We need the cover that closes one end of a twin-piston swivel module and distributes its air. Take the middle of the housing's end face as datum, y across and z up.

Two 25 mm cylinders open at y = ±20.5, z = 0. Round each, the housing carries an O-ring in a seat 28.1 mm across, which seals on the cover's flat inner face. Two 3.2 mm air galleries open at y = ±22.8, z = 17.6. A throttle with an M5 stub, 4 mm long, screws in from outside opposite each cylinder. Each throttle must feed the cylinder behind it and also the gallery on the other side, at 6 bar, without the two circuits meeting.

Screws are M5 at y = ±30, z = ±17; 3 mm dowels stand at y = ±10, z = -17. Switches 4 mm across slide in past the cover at y = ±36.5, z = ±9. Stay inside the housing's 79 x 46 mm outline, whose -y side slopes in at 20 degrees above and below a 15 mm upright strip, and within 15 mm of thickness. Coolant splashes on it. Quantity: 1,500 a year.

The hard part is crossing two air circuits inside one plate. Each M5 port goes straight through into its cylinder. From there a short 2.4 mm hole leads into a slanted cross drilling, which carries the air toward the other side. A second short hole brings it back to the inner face, where a milled channel runs to the far gallery.

The drillings start from opposite sides, at 16 and 22 degrees, and lie 8 and 6 mm behind the inner face. They are 3.3 and 4.2 mm across and under 12 diameters deep, so long-series drills reach. At 39 and 49 mm, the holes are too deep for the 36 and 43 mm flutes of jobber drills. Their mouths are threaded for plugs.

Each channel is 2.38 mm wide, one pass of an end mill, with an O-ring groove round it. The plate is 11 mm of 6061-T6, milled from flat bar and anodised. Counterbores sink the screw heads, and four notches in the edge let the switches through.

CAD program (FreeCAD, mm):

```python
"""Port cover. Each port feeds the chamber behind it and, through a cross drilling and a channel, the gallery of the other side."""

import math
import FreeCAD as App
import Part
from FreeCAD import Vector

TAP_DRILL = {3: 2.5, 4: 3.3, 5: 4.2, 6: 5.0, 8: 6.8}
POINT = 140  # point angle of the drills
BREAK = 0.3  # broken edge
LEAD = 0.5  # the cross drillings run this far past their last air way; the air ways stop this far short of the drillings' axes
WIDTH = 79
HEIGHT = 46
BAND = 15  # upright strip of the sloped side
SLOPE = 20
SLOPE_ROUND = 3
FLAT_CHAMFER = 2.5
SLOT_Y = 36.5
SLOT_Z = 9
BORE_Y = 20.5
GALLERY_Y = 22.8
GALLERY_Z = 17.6
COVER_T, COVER_INSET = 11, 0.2
NOTCH_W, NOTCH_ROUND = 5, 0.8
SCREW_PITCH = (60, 34)
SCREW_CLEAR, SCREW_SEAT = 5.5, (9, 5.3)
DOWEL_Y = 10
DOWEL_Z = -17
DOWEL_SLIP = (3.03, 4)
DOWEL_DRILL, UNDER_REAMER = 2.8, 0.6
GALLERY_RING_SEAT = (6.6, 0.75)
PORT_M, PORT_THREAD = 5, 6
CROSS_M, CROSS_DEPTH, CROSS_ANGLE, CROSS_L = {-1: 4, 1: 5}, {-1: 8, 1: 6}, {-1: 16, 1: 22}, {-1: 38.5, 1: 48.7}
CROSS_SPOT = (0.2, 1.2)  # spot face: wider than the thread, deep
CROSS_THREAD = 8
WAY_D = 2.4  # short air ways from the inner face
CHANNEL_W, CHANNEL_DEPTH, CHANNEL_GROOVE_W = 2.381, 2.2, 1.587  # each is one cut of a stock end mill
CHANNEL_BEND = 37  # radius of the long channel

X = Vector(1, 0, 0)


def cone_height(d, angle=POINT):
    return d / 2 / math.tan(math.radians(angle / 2))


def hole(*steps):
    """A stepped hole that goes down from z = 0; each step is (across, deep)."""
    outline, z = [Vector(0, 0, 0)], 0
    for d, depth in steps:
        outline += [Vector(d / 2, 0, -z), Vector(d / 2, 0, -depth)]
        z = depth
    outline += [Vector(0, 0, -z - cone_height(d)), outline[0]]
    return Part.Face(Part.makePolygon(outline)).revolve(Vector(0, 0, 0), Vector(0, 0, 1), 360)


def tapped(m, depths):
    return hole((m, depths[0]), (TAP_DRILL[m], depths[1]))


def dowel_hole(reamed):
    return hole(reamed, (DOWEL_DRILL, reamed[1] + UNDER_REAMER))


def cut_at(part, tool, places):
    """The part with the tool taken away at each of the places."""
    for place in places:
        part = part.cut(tool.transformed(place.toMatrix()))
    return part


def edges_along_x(solid):
    return [e for e in solid.Edges if e.BoundBox.XLength > 0.1]


def body(inset, length):
    """Across the module, in y and z: one side slopes, the other is flat."""
    y, z = WIDTH / 2 - inset, HEIGHT / 2 - inset
    shoulder = -y + (z - BAND / 2) * math.tan(math.radians(SLOPE))
    outline = [(y, z - FLAT_CHAMFER), (y - FLAT_CHAMFER, z), (shoulder, z), (-y, BAND / 2), (-y, -BAND / 2),
               (shoulder, -z), (y - FLAT_CHAMFER, -z), (y, FLAT_CHAMFER - z)]
    points = [Vector(0, a, b) for a, b in outline]
    solid = Part.Face(Part.makePolygon(points + points[:1])).extrude(X * length)
    return solid.makeFillet(SLOPE_ROUND, [e for e in edges_along_x(solid) if abs(e.CenterOfMass.y - shoulder) < 0.01])


def slot(line, across):
    """Face of that width round a middle line in the yz plane, with round ends."""
    first, last = line.FirstParameter, line.LastParameter
    spots = [(line.valueAt(u), line.tangentAt(u) * (across / 2)) for u in (first, (first + last) / 2, last)]
    left = [p + X.cross(t) for p, t in spots]
    right = [p - X.cross(t) for p, t in spots]
    if isinstance(line.Curve, Part.Circle):
        flanks = [Part.Arc(*left), Part.Arc(*reversed(right))]
    else:
        flanks = [Part.LineSegment(left[0], left[2]), Part.LineSegment(right[2], right[0])]
    start, end = spots[0], spots[2]
    outline = [flanks[0], Part.Arc(left[2], end[0] + end[1], right[2]),
               flanks[1], Part.Arc(right[0], start[0] - start[1], left[0])]
    return Part.Face(Part.Wire([c.toShape() for c in outline]))


def slot_lips(solid, width):
    return [e for e in edges_along_x(solid) if abs(abs(abs(e.CenterOfMass.z) - SLOT_Z) - width / 2) < 0.01]


def cover_plate(length):
    """The notches let the switches slide into their slots."""
    plate = body(COVER_INSET, length)
    for a in (-1, 1):
        for z in (-SLOT_Z, SLOT_Z):
            line = Part.LineSegment(Vector(0, a * SLOT_Y, z), Vector(0, a * (SLOT_Y + 2 * NOTCH_W), z)).toShape()
            plate = plate.cut(slot(line, NOTCH_W).extrude(X * length))
    return plate.makeFillet(NOTCH_ROUND, [e for e in slot_lips(plate, NOTCH_W) if abs(e.CenterOfMass.y) > SLOT_Y + 0.1])


def grid(pitch):
    return [(a * pitch[0] / 2, b * pitch[1] / 2) for a, b in ((-1, -1), (-1, 1), (1, 1), (1, -1))]


def facing(at, way):
    """A place whose z points the given way."""
    return App.Placement(Vector(*at), App.Rotation(Vector(0, 0, 1), Vector(*way)))


def on_end(x, way, spots):
    """Places at (y, z) spots of a face across the module, which looks along way."""
    return [facing((x, y, z), (way, 0, 0)) for y, z in spots]


def cross_spot(side, y):
    """Where the cross drilling from that side passes y, as (y, z)."""
    return y, (WIDTH / 2 - COVER_INSET - side * y) * math.tan(math.radians(CROSS_ANGLE[side]))


def cross_end(side):
    """Where the cross drilling from that side meets its channel, as (y, z)."""
    return cross_spot(side, side * (WIDTH / 2 - COVER_INSET - CROSS_L[side] * math.cos(math.radians(CROSS_ANGLE[side]))))


def cross_drilling(side):
    """Mouth of a cross drilling in the port cover; it runs up past its own port, toward the other side."""
    slant = math.radians(CROSS_ANGLE[side])
    return facing((-CROSS_DEPTH[side], side * (WIDTH / 2 - COVER_INSET), 0), (0, side * math.cos(slant), -math.sin(slant)))


def channel_line(side):
    """Middle line of the channel from the end of that cross drilling to its gallery, in y and z; the long one bends round the far bore."""
    end = Vector(0, *cross_end(side))
    gallery = Vector(0, -side * GALLERY_Y, GALLERY_Z)
    if side < 0:
        chord = end - gallery
        sagitta = CHANNEL_BEND - math.sqrt(CHANNEL_BEND ** 2 - (chord.Length / 2) ** 2)
        middle = (gallery + end) * 0.5 + chord.cross(X).normalize() * sagitta
        return Part.Arc(gallery, middle, end).toShape()
    return Part.LineSegment(gallery, end).toShape()


def round_channel(side, across):
    """Outline of that width round a channel's middle line."""
    return slot(channel_line(side), across)


SIDES = (-1, 1)
BORES = [(s * BORE_Y, 0) for s in SIDES]
DOWELS = [(s * DOWEL_Y, DOWEL_Z) for s in SIDES]
SCREWS = grid(SCREW_PITCH)
CROSS_WAYS = {s: [cross_spot(s, s * BORE_Y), cross_end(s)] for s in SIDES}  # into its own chamber, and into its channel


def cover_blank(way):
    """The plate with its notches, screw holes and dowel holes. Origin in the middle of the inner face; way is where the outer face lies along x."""
    cover = cover_plate(way * COVER_T)
    cover = cover.makeChamfer(BREAK, [e for e in cover.Edges if abs(e.CenterOfMass.x - way * COVER_T) < 0.01])
    for y, z in SCREWS:
        at, down = Vector(way * COVER_T, y, z), Vector(-way, 0, 0)
        cover = cover.cut(Part.makeCylinder(SCREW_CLEAR / 2, COVER_T, at, down))
        cover = cover.cut(Part.makeCylinder(SCREW_SEAT[0] / 2, SCREW_SEAT[1], at, down))
    return cut_at(cover, dowel_hole(DOWEL_SLIP), on_end(0, -way, DOWELS))


cover = cover_blank(-1)
cover = cut_at(cover, tapped(PORT_M, (PORT_THREAD, COVER_T)), on_end(-COVER_T, -1, BORES))
for side in SIDES:
    mouth = cross_drilling(side)
    cover = cut_at(cover, tapped(CROSS_M[side], (CROSS_THREAD, CROSS_L[side] + LEAD)), [mouth])
    spot_face = Part.makeCylinder((CROSS_M[side] + CROSS_SPOT[0]) / 2, 2 * CROSS_SPOT[1], Vector(0, 0, -CROSS_SPOT[1]))
    cover = cut_at(cover, spot_face, [mouth])
    cover = cut_at(cover, hole((WAY_D, CROSS_DEPTH[side] - LEAD)), on_end(0, 1, CROSS_WAYS[side]))
    cover = cover.cut(round_channel(side, CHANNEL_W).extrude(X * -CHANNEL_DEPTH))
    ring_seat = round_channel(side, GALLERY_RING_SEAT[0]).extrude(X * -GALLERY_RING_SEAT[1])
    island = round_channel(side, GALLERY_RING_SEAT[0] - 2 * CHANNEL_GROOVE_W).extrude(X * -GALLERY_RING_SEAT[1])
    cover = cover.cut(ring_seat.cut(island))

result = cover.removeSplitter()
Part.show(result)
```
